A rover's two-wheel bogie can rear up until it stands on end under its leg. Past 71° the rover's weight holds it there, with about 0.25 N·m at 80° and 0.4 N·m at 86°. We need a soft end stop that also pushes it back. Twenty a year.

The datum is the bogie's pivot. The leg rises from it at 45° and is a channel with its web on the upper side. The web is 2.5 mm thick. Its outer face lies 22 mm from the leg's centreline, and its lower edge is 49.7 mm up the leg. Between the bends there is 25.6 mm of flat web.

The bogie is a tube 25 mm wide and 35 mm high, centred on the pivot. Upright at 90°, its face comes within 2.1 mm of the web's edge. It must be free to swing to at least 60° before it touches anything.

The stop has to act before 71° and get stiffer from there, which suits a rubber lip better than a block. I cut 24 mm lengths of lipped EPDM channel, 70 Shore A; they fit the 25.6 mm of flat web and need no mould.

A slot 2.5 mm wide and 12 mm deep grips the web and is glued. The lip reaches 22 mm beyond the edge, toward the pivot. Its upper corner then meets the bogie at about 66°. From there the bogie folds the lip into the leg.

The lip tapers from 10 mm at the root to 4.5 mm at the tip, so it bends softly first and harder later. I estimate 0.5 N·m at 80° and 1.4 N·m at 86°, above what the weight holds. That is still to be tested with the real rubber.

At 90° the rubber at the root is squeezed between tube and web edge, and ends the swing.

CAD program (FreeCAD, mm):

```python
"""Edge buffer. A length of lipped rubber channel, 70 Shore A, on the lower edge of a leg's web. A rearing bogie meets the lip at 66 degrees,
short of its dead centre at 71, and folds it into the leg. By an estimate still to be tested, the lip pushes back with 0.5 N m at 80 degrees and 1.4 at 86,
against 0.25 and 0.4 from the weight, so the bogie sinks back as the rover drives on.
The origin is not the bogie's pivot but the middle of the web's lower edge, on its outer face: 49.7 mm up the leg from the pivot
and 22 mm off the leg's centreline. x runs up the leg, y out from the web's outer face, z along the edge"""

import FreeCAD as App
import Part
from FreeCAD import Vector

LEG_T = 2.5
BUFFER_L, BUFFER_GRIP, BUFFER_OVER, BUFFER_UNDER = 24, 12, 2, 5.5  # along the edge of the web; up it; thick over and under it
BUFFER_REACH = 22
BUFFER_TIP = 4.5
BUFFER_SECTION = [
    (-BUFFER_REACH, BUFFER_OVER), (-BUFFER_REACH, BUFFER_OVER - BUFFER_TIP), (0, -LEG_T - BUFFER_UNDER), (BUFFER_GRIP, -LEG_T - BUFFER_UNDER),
    (BUFFER_GRIP, -LEG_T), (0, -LEG_T), (0, 0), (BUFFER_GRIP, 0), (BUFFER_GRIP, BUFFER_OVER)]

points = [Vector(x, y, -BUFFER_L / 2) for x, y in BUFFER_SECTION]
section = Part.Face(Part.makePolygon(points + points[:1]))
buffer = section.extrude(Vector(0, 0, BUFFER_L))

result = buffer
Part.show(result)
```
